Each of four pivots in a robot's levelling linkage needs its open end closed against dust and water, with the grease kept in. Take the housing's mouth as datum. The housing is about 92 mm across, with a 54.97 mm bore and six M5 threads, 14 mm deep, on a 72 mm circle. Inside, the outer ring of a taper roller bearing ends 16 mm below the mouth. It is pressed in and should not be able to creep out. Its cage needs a 52 mm clear bore, and the head of the M10 screw that holds the inner rings stands 2 mm above the mouth. The bearings' preload is set elsewhere and must not be disturbed by closing the pivot. With four in each robot, 1,600 are made a year.

The cap does two jobs: it seals the mouth and it stands guard behind the bearing's outer ring. A spigot of 54.93 mm reaches 15.8 mm into the bore and stops 0.2 mm short of the ring. It therefore adds nothing to the preload, but catches the ring if its press fit ever slips.

The spigot is bored to 52 mm for the cage. That room runs on 3 mm past the mouth, which clears the screw head by 1 mm and leaves a 3 mm floor. The plate is 90 mm across and 6 mm thick, just inside the housing's edge, with six 5.5 mm holes.

I turn it from a sawn slug of C45, drill it and paint the outside of the plate. Spigot, room and flange face are masked and stay bare: the spigot has only 0.04 mm of play in the bore, and a coat of 0.05 mm would add 0.1 mm to its diameter. Spigot and flange face come from one axis, so the cap enters the bore squarely. Sealant under the flange closes the joint.

CAD program (build123d, mm):

```python
"""Link cap. Z points out of the housing, whose mouth lies at z = 65: the spigot runs from 49.2 to 65, the plate from 65 to 71."""

import math
from collections import namedtuple
from functools import cache
from build123d import *

PLAY = 0.04
N7 = 0.03
LEAD_IN = 0.8
PITCH = {3: 0.5, 4: 0.7, 5: 0.8, 6: 1, 8: 1.25, 10: 1.5, 12: 1.75, 14: 1.5, 16: 2}  # M14 is a fine thread
CLEAR = {3: 3.4, 4: 4.5, 5: 5.5, 6: 6.6, 8: 9, 10: 11, 12: 13.5, 16: 17.5}
Pivot = namedtuple("Pivot", "bearing seal shoulder spacer washer screw face cap cap_d circle cap_screw")
SMALL_BEARING, LARGE_BEARING = (30, 55, 17), (40, 68, 19)  # 32006, 32008
LINK_PIVOT = Pivot(SMALL_BEARING, (38, 50, 7), 13, 6, 4, 10, 65, 6, 90, 72, 5)
CAP_GAP = 0.2
CUP_WIDTH = {SMALL_BEARING: 13, LARGE_BEARING: 14.5}
CAGE_ROOM = {SMALL_BEARING: 52, LARGE_BEARING: 65}
SEAL_RAMP = {38: 35, 50: 46.4, 80: 75.5}  # DIN 3760: the diameter from which a track rises to its seal


def polar(r, angle, at=(0, 0)):
    return (at[0] + r * math.cos(math.radians(angle)), at[1] + r * math.sin(math.radians(angle)))


def ring(circle, count, start=None):
    """Points on a bolt circle; they straddle the X axis unless start is given."""
    return [polar(circle / 2, (180 / count if start is None else start) + 360 * k / count) for k in range(count)]


def down(z, at=(0, 0)):
    return Plane((*at, z), (1, 0, 0), (0, 0, -1))


Cut = namedtuple("Cut", "kind name plane points d depth")


def drilled(name, plane, points, d, depth):
    """Right through a wall of that depth."""
    return Cut("drilled", name, plane, points, d, depth)


def pilot_hole(cut):
    """Diameter and full depth of the drill that goes before a tap or a reamer."""
    if cut.kind.startswith("tapped"):
        return round(cut.d - PITCH[cut.d] + 0.01, 1), cut.depth + 3 * PITCH[cut.d]
    return cut.d - 0.2, cut.depth + 2


@cache
def hole_form(kind, d, depth):
    r = d / 2
    outline = [(0, 0), (r + LEAD_IN, 0), (r, -LEAD_IN)] if kind == "seat" else [(0, 0), (r, 0)]
    outline.append((r, -depth))
    if kind in ("tapped", "reamed"):
        core, deep = pilot_hole(Cut(kind, "", None, None, d, depth))
        outline += [(core / 2, -depth), (core / 2, -deep), (0, -deep - 0.3 * core)]
    else:
        outline.append((0, -depth - 0.3 * d * (kind == "blind")))
    return Solid.revolve(Face(Wire.make_polygon([(x, 0, z) for x, z in outline])), 360, Axis.Z)


def machine(cuts):
    """Takes the holes of a table out of the part that is being built."""
    forms = [hole_form(cut.kind, cut.d, cut.depth).moved(cut.plane.location * Location(at)) for cut in cuts for at in cut.points]
    if forms:
        add(forms, mode=Mode.SUBTRACT)


def spun(outline, radius=0):
    """An outline (r, z) revolved about Z; its corners off the axis may be rounded."""
    with BuildPart() as part:
        with BuildSketch(Plane.XZ) as sketch:
            with BuildLine():
                Polyline(*outline, close=True)
            make_face()
            if radius:
                fillet([v for v in sketch.vertices() if v.X > 0.01], radius)
        revolve(axis=Axis.Z)
    return part.part


CHAMFER = 0.5
CAP_CHAMFER = 0.2
RAMP_ANGLE = 30
Turned = namedtuple("Turned", "z0 outside inside grooves cuts cone undercut ramp chamfer", defaults=((), (), 0, None, None, CHAMFER))


def edge_break(t, d, end):
    """Height and length of what is taken off one end of a step."""
    if t.ramp != (d, end):
        return t.chamfer, t.chamfer
    high = (d - SEAL_RAMP[d]) / 2
    return high, high / math.tan(math.radians(RAMP_ANGLE))


def contour(t, inside=False):
    """The corners (r, z) of a row of steps, with every outer edge and each mouth of the bore chamfered."""
    (way, steps), points, start = (-1, t.inside) if inside else (1, t.outside), [], t.z0
    for k, (d, end) in enumerate(steps):
        broken = [d > 0 and (not 0 <= j < len(steps) or not inside and d - steps[j][0] > 2 * t.chamfer) for j in (k - 1, k + 1)]
        r, (h0, l0), (h1, l1) = d / 2, edge_break(t, d, 0), edge_break(t, d, 1)
        points += [(r - way * h0, start), (r, start + l0)] if broken[0] else [(r, start)]
        points += [(r, end - l1), (r - way * h1, end)] if broken[1] else [(r, end)]
        start = end
    return points


def stack_end(p):
    """Where the second bearing of a pivot ends."""
    return p.shoulder + 2 * p.bearing[2] + p.spacer


def cap_form(p, z0, room_d, room_end):
    end = p.face + p.cap
    holes = [drilled("screw holes", down(p.face), ring(p.circle, 6), CLEAR[p.cap_screw], p.cap)]
    return Turned(z0, [(p.bearing[1] - N7 - PLAY, p.face), (p.cap_d, end)], [(room_d, room_end), (0, end)], cuts=holes, chamfer=CAP_CHAMFER)


def cups_end(p):
    """Where the cap's spigot stands guard behind the second cup."""
    return stack_end(p) - p.bearing[2] + CUP_WIDTH[p.bearing] + CAP_GAP


LINK_CAP = cap_form(LINK_PIVOT, cups_end(LINK_PIVOT), CAGE_ROOM[SMALL_BEARING], LINK_PIVOT.face + 3)
t = LINK_CAP

bore = contour(t, inside=True)
if t.inside[0][0] and not t.inside[-1][0]:
    bore = bore[:-1] + [(0, t.inside[-1][1])]
with BuildPart() as part:
    add(spun(contour(t) + bore[::-1]))
    for d, z0, z1 in t.grooves:
        add(spun([(d / 2, z0), (d, z0), (d, z1), (d / 2, z1)]), mode=Mode.SUBTRACT)
    if t.undercut:
        d, z0, z1 = t.undercut
        add(spun([(0, z0), (d / 2, z0), (d / 2, z1), (0, z1)]), mode=Mode.SUBTRACT)
    if t.cone:  # for toothed parts only, where a 45 degree cone lets the hob run out; the cap has none
        r, z = t.outside[0][0] / 2, t.outside[0][1]
        add(spun([(r - t.cone - 1, z + 1), (r + 1, z + 1), (r + 1, z - t.cone - 1)]), mode=Mode.SUBTRACT)
    machine(t.cuts)

result = part.part
```
